Close the cable end of a motor controller, and hold that end down on its tray.

Datum: the middle of the case's bottom edge at this end; x across, y outward, z up.

- Case: aluminium extrusion, 108 wide and 59.5 high. M3 threads at (0, 53.5) and at x = ±48, z = 7.5, 30.5 and 53.5.
- Tray: top at z = −0.5, with M5 threads at x = ±42, y = 13.
- Cables: one M16 gland and two M20 glands. Inside, their nuts (20 and 24 across flats) have free room between x = ±44 and from z = 16 to 50.
- A second controller stands on this one. Its foot passes at z = 59 and reaches 20 outward.
- Someone may tug a cable with 100 N.
- Rain and splashes must stay out.
- Quantity: 300 a year.

A cover and a foot at right angles make one folded part: 1.5 mm aluminium, laser-cut and bent once. Aluminium on an aluminium case avoids a corroding pair in the wet.

The wall covers the full width of 108 and stops at z = 58.5, half a millimetre below the upper controller's foot. Seven holes of 3.4 meet the case's threads. They share a 100 N tug at about 14 N each on average, and about 24 N each on the side of an outer gland that is tugged, which is little for an M3. They also press the plate on a bead of sealant.

The glands sit in one row at z = 34 and x = −29, −2 and 27. Even with the nuts' corners toward each other, 1.3 stays between them, and they clear the screw bosses. The holes are 0.3 larger than the threads.

The foot is 20 long, and its underside lies 0.5 below the case, so it rests on the tray and the case doesn't. Slots 5.5 wide take the M5 screws.

The part in FreeCAD (millimetres):

```python
"""Controller front plate."""

import math

import FreeCAD as App
import Part
from FreeCAD import Vector

SHEET_T = 1.5
SHEET_BEND = 1.5
CASE_W = 108
CASE_H = 59.5
CASE_SCREWS = [(0, 53.5)] + [(s * 48, z) for s in (-1, 1) for z in (7.5, 30.5, 53.5)]
FOOT_L, FOOT_DROP, FOOT_SLOT = 20, 0.5, (33, 24, 5.5)
FOOT_HOLE_Y = 13
CASE_GLANDS, GLAND_Z, GLAND_PLAY = [(-29, 16), (-2, 20), (27, 20)], 34, 0.3  # x and thread: phases, supply, signals
X = Vector(1, 0, 0)
Y = Vector(0, 1, 0)
Z = Vector(0, 0, 1)


def line(a, b):
    return Part.LineSegment(a, b).toShape()


def arc(a, b, c):
    return Part.Arc(a, b, c).toShape()


def circle(x, y, radius):
    return Part.Wire([Part.makeCircle(radius, Vector(x, y, 0))])


def slot(x, y, length, width):
    """A slot along x, length over its round ends."""
    r = width / 2
    h = length / 2 - r
    a, b = Vector(x - h, y - r, 0), Vector(x + h, y - r, 0)
    c, d = Vector(x + h, y + r, 0), Vector(x - h, y + r, 0)
    return Part.Wire([
        line(a, b),
        arc(b, Vector(x + h + r, y, 0), c),
        line(c, d),
        arc(d, Vector(x - h - r, y, 0), a),
    ])


def outline(width, low, high, r):
    """A rectangle from y = low to y = high, its two high corners rounded."""
    w = width / 2
    m = r * (1 - math.sqrt(0.5))
    a, b = Vector(-w, low, 0), Vector(w, low, 0)
    c, d = Vector(w, high - r, 0), Vector(w - r, high, 0)
    e, f = Vector(-w + r, high, 0), Vector(-w, high - r, 0)
    return Part.Wire([
        line(a, b),
        line(b, c),
        arc(c, Vector(w - m, high - m, 0), d),
        line(d, e),
        arc(e, Vector(-w + m, high - m, 0), f),
        line(f, a),
    ])


def folded_angle(wall, foot, width, t, bend, drop=0):
    """A wall from y = 0 to y = t, and a foot toward +y whose underside is drop below z = 0."""
    upright = wall.rotated(Vector(0, 0, 0), X, 90).extrude(Y * t)
    flat = foot.translated(Z * -drop).extrude(Z * t)

    def on_bend(radius, angle):
        a = math.radians(angle)
        return Vector(-width / 2, t + bend + radius * math.cos(a), t + bend - drop + radius * math.sin(a))

    outer = [on_bend(t + bend, a) for a in (180, 225, 270)]
    inner = [on_bend(bend, a) for a in (270, 225, 180)]
    corner = Part.Face(Part.Wire([
        arc(*outer),
        line(outer[-1], inner[0]),
        arc(*inner),
        line(inner[-1], outer[0]),
    ])).extrude(X * width)
    return upright.fuse([corner, flat]).removeSplitter()


def end_plate_wall(glands):
    """The upright part of an end plate, about the case's bottom edge."""
    low = SHEET_T + SHEET_BEND - FOOT_DROP
    wires = [outline(CASE_W, low, CASE_H - 1, 2)]
    wires += [circle(x, z, 1.7) for x, z in CASE_SCREWS]
    for x, size in CASE_GLANDS * glands:
        wires.append(circle(x, GLAND_Z, (size + GLAND_PLAY) / 2))
    return Part.Face(wires, "Part::FaceMakerBullseye")


def end_plate_foot():
    """The slotted foot, y from the case's end."""
    start, (x, length, width) = SHEET_T + SHEET_BEND, FOOT_SLOT
    wires = [
        outline(CASE_W, start, FOOT_L, 3),
        slot(-x, FOOT_HOLE_Y, length, width),
        slot(x, FOOT_HOLE_Y, length, width),
        slot(0, FOOT_HOLE_Y, 9, width),
    ]
    return Part.Face(wires, "Part::FaceMakerBullseye")


glands = True

plate = folded_angle(end_plate_wall(glands), end_plate_foot(), CASE_W, SHEET_T, SHEET_BEND, FOOT_DROP)

result = plate
Part.show(result)
```
